The body of a keyless drill chuck carries up to 100 Nm from the spindle to three jaws; 200,000 are needed a year. With heights in mm rearward from the closed jaw tips, it takes a 1/2"-20 UNF spindle (16 mm of thread, shoulder at 72.4), an M6 countersunk screw with a 12 mm head from the front, 13 mm shanks entering 30 mm from the nose at 7.9, and 6.96 mm round jaws at 120° whose axes lean out 15° from height 0. Around it sit a shield and spacer of 20.7 bore (17.7 to 20.5) with a 0.8 snap ring ahead, a ring and sleeve of 26.2 bore at 26 to 27.2, a pawl reaching in to radius 14.65 at 31.7 to 35.7, a split nut of 11.6 bore radius at 37.3 to 43.7, a 30.9 bore washer thrusting rearward at 48.3 with 6.7 kN, and a cap whose barbs reach radius 9.55 near 59.5; a 19 mm spanner tightens it with 40 Nm.

Most of the body is round about one axis, so it is turned from C45 bar, which also hardens locally at nose and ratchet.

- **Necks:** under 100 Nm the nut's groove (about 180 mm² at 9 mm radius) sees 62 MPa mean shear, the cap's (18.8 over 12.7 mm) 97 MPa at its surface.
- **Flange:** it takes the 6.7 kN at 48.3. Its rear is coned at 15°, square to the jaw bores, so the drill starts cleanly.
- **Jaw bores:** 7.00 mm, for 0.04 mm play.
- **Ratchet:** 52 hobbed teeth with flanks radial for 0.7 mm. The pawl enters 0.59 mm and meets a flank that does not push it out.
- **Spindle thread:** tapped 19.5 mm deep and drilled 22, so that 16 mm is full thread.
- **Nose:** 20.5 mm across, with six flats at 19 mm and a groove for the snap ring.

The weak spot is the 0.3 mm left between jaw bore and tooth root at the ratchet's rear end.

The model, in CadQuery:

```python
"""Body."""

from math import cos, radians, sin, tan
import cadquery as cq

JAW_ANGLE = 15
JAW_PLACES = (90, 210, 330)
JAW_BORE = 7
SLOPE = tan(radians(JAW_ANGLE))
NUT_Z = 37.3
NUT_TOP_Z = 43.7
NUT_PLAY = 0.2
BALL_D = 2.5
RACE_DEPTH = 0.25
WASHER_T = 1.3
BALL_Z = NUT_TOP_Z + WASHER_T - RACE_DEPTH + BALL_D / 2
SEAT_R, SEAT_Z = 15.35, NUT_TOP_Z + WASHER_T
LENGTH = 72.4
NOSE_R, NOSE_Z, NOSE_CHAMFER = 10.25, 7.9, (0.8, 1.4)
FLATS_AF, FLATS_Z, FLATS_TURN = 19, 12.7, 10
RECESS_D, MOUTH_CHAMFER, RECESS_Z = 13.2, 0.6, 38  # takes shanks to 13 mm; the last is its floor's height
JOURNAL_R, JOURNAL_Z = 13, 20.5
MODULE, RATCHET_TEETH, SHIFT, RATCHET_Z = 0.6, 52, -1.6, 31.3  # the shift makes the hob cut radial flanks
RATCHET_R = MODULE * (RATCHET_TEETH / 2 + SHIFT + 1)
RATCHET_GAP = [(-0.5, 2.4), (0.7, 2.4), (1, 2.1), (1.25, 1.55), (2.25 * MODULE, 0.9)]  # depth and half angle
GROOVE_R, GROOVE_Z = 11.4, NUT_Z - NUT_PLAY
FLANGE_R, FLANGE_Z = 18.7, 2 * BALL_Z - NUT_TOP_Z
HUB_R, HUB_Z = 10.5, 55
SPIGOT_R, CATCH_R, CATCH_Z, CATCH_W = 10, 9.4, 58.5, 1.6  # seat and groove of the cap
SPINDLE_D = 12.7
SPINDLE_DEPTH = 19.5
TAP_DRILL, TAP_DRILL_DEPTH, SPINDLE_CHAMFER = 11.5, 22, 0.5
SCREW_HOLE, SCREW_SEAT = 6.6, 12  # 90 degree seat for the drill's left-hand M6 countersunk screw
DISH_Z = 17.7
SNAP_R = 9.9
SNAP_T = 0.8
SNAP_Z = DISH_Z - 0.1 - SNAP_T


def polar(radius, angle):
    return radius * cos(radians(angle)), radius * sin(radians(angle))


BODY_FRONT = [(NOSE_R - NOSE_CHAMFER[0], NOSE_Z), (NOSE_R, NOSE_Z + NOSE_CHAMFER[1]), (NOSE_R, JOURNAL_Z),
              (JOURNAL_R - 0.3, JOURNAL_Z), (JOURNAL_R, JOURNAL_Z + 0.3), (JOURNAL_R, RATCHET_Z), (RATCHET_R, RATCHET_Z),
              (RATCHET_R, GROOVE_Z), (SEAT_R, SEAT_Z), (SEAT_R, FLANGE_Z), (FLANGE_R, FLANGE_Z)]
BODY_REAR = [(FLANGE_R, HUB_Z - (FLANGE_R - HUB_R) * SLOPE), (HUB_R, HUB_Z), (HUB_R, CATCH_Z), (SPIGOT_R, CATCH_Z),
             (SPIGOT_R, LENGTH - 0.6), (SPIGOT_R - 0.35, LENGTH)]
BODY_GROOVES = [(SNAP_R, SNAP_Z - 0.1, SNAP_T + 0.1), (GROOVE_R, GROOVE_Z, SEAT_Z - GROOVE_Z), (CATCH_R, CATCH_Z, CATCH_W)]  # floor, front wall, width
DRILL_POINT = tan(radians(20))
SCREW_Z = RECESS_Z + (RECESS_D - SCREW_SEAT) / 2 * DRILL_POINT
RECESS = [(RECESS_D / 2 + MOUTH_CHAMFER, NOSE_Z), (RECESS_D / 2, NOSE_Z + MOUTH_CHAMFER), (RECESS_D / 2, RECESS_Z),
          (SCREW_SEAT / 2, SCREW_Z), (SCREW_HOLE / 2, SCREW_Z + (SCREW_SEAT - SCREW_HOLE) / 2)]

body = (
    cq.Workplane("XZ")
    .polyline([*BODY_FRONT, *BODY_REAR, (SCREW_HOLE / 2, LENGTH), *RECESS[::-1]])
    .close()
    .revolve(360, (0, 0, 0), (0, 1, 0))
)
for floor, z, width in BODY_GROOVES:
    groove = (
        cq.Workplane("XZ")
        .moveTo(floor, z)
        .rect(FLANGE_R, width, centered=False)
        .revolve(360, (0, 0, 0), (0, 1, 0))
    )
    body = body.cut(groove)

core_z = LENGTH - TAP_DRILL_DEPTH
core = (
    cq.Workplane("XZ")
    .polyline([(0, LENGTH), (0, core_z - TAP_DRILL / 2 * DRILL_POINT), (TAP_DRILL / 2, core_z),
               (TAP_DRILL / 2, LENGTH - SPINDLE_DEPTH), (SPINDLE_D / 2, LENGTH - SPINDLE_DEPTH),
               (SPINDLE_D / 2, LENGTH - SPINDLE_CHAMFER), (SPINDLE_D / 2 + SPINDLE_CHAMFER, LENGTH)])
    .close()
    .revolve(360, (0, 0, 0), (0, 1, 0))
)
body = body.cut(core)

# flats for a 19 mm spanner
flats = (
    cq.Workplane("XY", origin=(0, 0, NOSE_Z))
    .circle(NOSE_R + 1)
    .polygon(6, FLATS_AF, circumscribed=True)
    .extrude(FLATS_Z - NOSE_Z)
    .rotate((0, 0, 0), (0, 0, 1), FLATS_TURN)
)
body = body.cut(flats)

# ratchet; a hob makes both flanks alike, so the pawl's back is the ramp
flank = [(RATCHET_R - depth, angle) for depth, angle in RATCHET_GAP]
gaps = cq.Workplane("XY", origin=(0, 0, RATCHET_Z))
for i in range(RATCHET_TEETH):
    turn = (i + 0.5) * 360 / RATCHET_TEETH
    gaps = gaps.polyline(
        [polar(r, turn + a) for r, a in flank] + [polar(r, turn - a) for r, a in flank[::-1]]
    ).close()
body = body.cut(gaps.extrude(GROOVE_Z - RATCHET_Z))

jaw_bore = cq.Workplane("XY").circle(JAW_BORE / 2).extrude(LENGTH).rotate((0, 0, 0), (0, 1, 0), JAW_ANGLE)
for place in JAW_PLACES:
    body = body.cut(jaw_bore.rotate((0, 0, 0), (0, 0, 1), place))

result = body
```
